Shaft of a direct-drive drone motor whose outer bell turns and carries the propeller hub.

Heights are from the lower bearing's lower face.
- Two bearings, 15 mm bore and 7 mm wide, at 0 and 27, with a 20 mm spacer between their inner rings.
- The bell's 15.00 mm bore runs from 34 to 44 and must be tight on the shaft.
- The hub stands on the bell at 44 and has a 19 mm bore, which the shaft centres.
- Inner rings, spacer and bell are to be clamped as one stack; below 0 there is room for a screw head and washer.
- Thrust: 265 N upwards from the hub, through the bell. Torque doesn't pass through the shaft.
- 3,000 rpm; moist air with fertiliser is drawn through the motor.
- Annual quantity: 12,000.

Bearing seats have to be hard, round and rust-resistant, so the shaft is turned from 420 stainless, hardened, ground in one holding and passivated.

The journal is 15.005 mm, a light press for the rotating inner rings. For the bell the seat grows to 15.04 mm, which gives 0.04 mm of interference, yet the bearings sit below it and never have to pass it.

A head at the top, 18.96 mm in diameter and 3 mm high, does two jobs: the bell pushes up against it, and the hub's bore centres on it. Under the head a 2 mm relief lets the grinding wheel run out.

The lower end has an M6 thread and stops 0.3 mm inside the bearing. The washer therefore bears on the inner ring and not on the shaft, and one screw clamps the whole stack. The 265 N thrust adds only about 13 MPa in that screw.

The part in build123d (millimetres):

```python
"""Motor shaft. The lower bearing's lower face, from which the brief counts heights, is at z = 26."""

import math
from collections import namedtuple
from build123d import *

BELL_Z = 70
SHAFT_D = 15
BEARING_W = 7
BEARING_Z = (26, 53)
HEAD_D = 19
Z = Vector(0, 0, 1)
PITCH = {3: 0.5, 4: 0.7, 5: 0.8, 6: 1}


def outline(points):
    """A closed sketch through corners (x, y) or (x, y, radius)."""
    face = Face(Wire.make_polygon([p[:2] for p in points]))
    for p in points:
        if len(p) > 2 and p[2]:
            face = face.fillet_2d(p[2], [face.vertices().sort_by_distance((p[0], p[1], 0))[0]])
    return face if face.normal_at().Z > 0 else -face


def disc(d, x=0, y=0):
    return Face(Wire.make_circle(d / 2, Plane((x, y, 0))))


def cut(*solids):
    add(list(solids), mode=Mode.SUBTRACT)


def ring(bore, d, high, z=0):
    return Solid.extrude(Pos(0, 0, z) * (disc(d) - disc(bore)).face(), Z * high)


def turned(profile):
    """The profile, corners (radius, z), revolved about z."""
    return Solid.revolve(Plane.XZ * outline(profile), 360, Axis.Z)


Hole = namedtuple("Hole", "at way d depth tap thread ream", defaults=(0, 0, 0))


def tapped(at, way, size, thread):
    """A tapped hole with room for the tap under its thread."""
    return Hole(Vector(at), way, round(size - PITCH[size], 1), thread + 2 * PITCH[size] + 0.3 * size, size, thread)


def drill(holes):
    """Drilled, reamed and tapped holes. The depth is that of the drill's tip."""
    tools = []
    for h in holes:
        r, wide, full = h.d / 2, (h.tap or h.ream) / 2, h.depth - h.d / 2 / math.tan(math.radians(59))
        deep = h.thread or full - 0.5
        mouth = [(wide, -1), (wide, deep), (r, deep)] if wide else [(r, -1)]
        tools.append(Plane(h.at, z_dir=h.way).location * turned([(0, -1), *mouth, (r, full), (0, h.depth)]))
    cut(*tools)


BELL_FOOT = BEARING_Z[1] + BEARING_W
JOURNAL_D, BELL_SEAT_D, SHAFT_RELIEF = SHAFT_D + 0.005, SHAFT_D + 0.04, 2  # k5 in the bearings
SHAFT_END = BEARING_Z[0] + 0.3  # short, so that the end screw clamps inner rings, spacer and bell against the head
SHAFT_PROFILE = [(SHAFT_D / 2 - 0.5, SHAFT_END), (JOURNAL_D / 2, SHAFT_END + 0.5), (JOURNAL_D / 2, BELL_FOOT), (BELL_SEAT_D / 2, BELL_FOOT + 0.5), (BELL_SEAT_D / 2, BELL_Z),
                 (HEAD_D / 2 - 0.02, BELL_Z), (HEAD_D / 2 - 0.02, BELL_Z + 2.5), (HEAD_D / 2 - 0.5, BELL_Z + 3)]
SHAFT_HOLE = tapped((0, 0, SHAFT_END), Z, 6, 11)

with BuildPart() as shaft:
    add(turned([(0, SHAFT_END), *SHAFT_PROFILE, (0, BELL_Z + 3)]))
    cut(ring(SHAFT_D - 0.4, HEAD_D, SHAFT_RELIEF, BELL_Z - SHAFT_RELIEF))
    drill([SHAFT_HOLE])

result = shaft.part
```
